This hub carries a chain wheel on a lifting shaft and passes the torque between them.

The shaft is 59.96 mm in diameter, with an 18 mm keyway 7 mm deep and a round-ended key 18 × 11 × 80 mm. The wheel is a steel disc 15 mm thick with a 110 mm bore; its chain runs at 202 mm radius and ends on a lug at the rim. On both wheels the lug stands opposite the key, so that the two chains lift level. On one side of the disc a bearing's inner ring stands only 3.8 mm away. On the other side, at one of the two wheels, a sprocket's hub begins 65.4 mm from the disc.

The chain pulls 4.5 kN, and 9 kN in the rare case that the second chain fails. The wheel must run true, and it must not creep along the shaft. It turns less than once per lift, 60,000 lifts a year, up and down. We make 12 hubs a year.

With 3.8 mm on the bearing's side, the whole hub goes to the other. A 109.9 mm spigot, 15 mm long, fills the disc. Behind it a 140 mm collar gives the disc a shoulder and a corner to weld in.

The hub is 80 mm long, so it holds the key's full length and ends 0.4 mm short of the sprocket. Torque is 4.5 kN × 0.202 m = 910 N m, or 30 kN at the shaft's surface. The key's straight 62 mm bears about 3.5 mm deep in the hub: 140 MPa. The rare 9 kN doubles that to 280 MPa, close to the yield of thick S355, and I accept it only as an emergency.

The hub is turned from S355 bar, which welds well. Its 60 mm bore is finished after welding, true to the wheel's teeth, and then the keyway is broached, opposite the wheel's lug: each degree out would set that chain 3.5 mm higher or lower than the other. An M12 set screw, 57 mm from the bearing-side face, presses on the key and stops the hub from creeping.

The model, in build123d:

```python
"""Wheel hub."""

from build123d import *

X, Y, Z = Vector(1, 0, 0), Vector(0, 1, 0), Vector(0, 0, 1)
LEAD_IN = 1
SHAFT_D = 60
SHAFT_KEY = (18, 11, 80, 7, 4.4)  # DIN 6885: width, height, length, depth in shaft and in hub
WHEEL_T = 15
WHEEL_BORE = 110
HUB_L, HUB_SCREW_AT = 80, 57
HUB = [(WHEEL_BORE - 0.1, WHEEL_T), (140, HUB_L - WHEEL_T)]


def at(place, way=Z, x_dir=None):
    """A location whose z points along way."""
    way = Vector(way)
    x_dir = x_dir or (Y if abs(way.X) > 0.9 else X)
    return Plane(origin=place, x_dir=x_dir - way * way.dot(x_dir), z_dir=way).location


def length(steps):
    return sum(l for _, l in steps)


def rod(place, way, d, long, mode=Mode.ADD):
    with Locations(at(place, way)):
        Cylinder(d / 2, long, align=(Align.CENTER, Align.CENTER, Align.MIN), mode=mode)


def drill(place, way, d, deep):
    rod(place, way, d, deep, Mode.SUBTRACT)


def block(x, y, z, place=(0, 0, 0), mode=Mode.ADD):
    with Locations(place):
        Box(x, y, z, align=(Align.CENTER, Align.CENTER, Align.MIN), mode=mode)


def spin(profile, place=Location(), mode=Mode.ADD):
    """Revolves (radius, z) points about the z of place."""
    with BuildPart(mode=Mode.PRIVATE) as solid:
        with BuildSketch(Plane.XZ):
            Polygon(*profile, align=None)
        revolve(axis=Axis.Z)
    add(solid.part.moved(place), mode=mode)


def contour(steps):
    """(radius, z) along stepped round stock, with a lead-in at both ends and on each shoulder of over two millimetres."""
    points, z = [], 0
    for k, (d, long) in enumerate(steps):
        before, after = (steps[j][0] if 0 <= j < len(steps) else 0 for j in (k - 1, k + 1))
        points += [(d / 2 - LEAD_IN, z), (d / 2, z + LEAD_IN)] if d - before > 4 else [(d / 2, z)]
        z += long
        points += [(d / 2, z - LEAD_IN), (d / 2 - LEAD_IN, z)] if d - after > 4 else [(d / 2, z)]
    return points


def turn(steps, bore=0):
    """Stepped round stock along z from 0, bored through with a lead-in at each mouth."""
    top, r, c = length(steps), bore / 2, LEAD_IN / 2
    spin(contour(steps) + ([(r + c, top), (r, top - c), (r, c), (r + c, 0)] if bore else [(0, top), (0, 0)]))


def hub_keyway(key, d, z, long, angle=0):
    reach = d / 2 + key[4]
    block(reach, key[0], long, Rot(0, 0, angle) * Pos(reach / 2, 0, z), Mode.SUBTRACT)


with BuildPart() as piece:
    turn(HUB, SHAFT_D)
    hub_keyway(SHAFT_KEY, SHAFT_D, 0, HUB_L)
    drill((0, 0, HUB_SCREW_AT), X, 12, HUB[-1][0])

result = piece.part
```
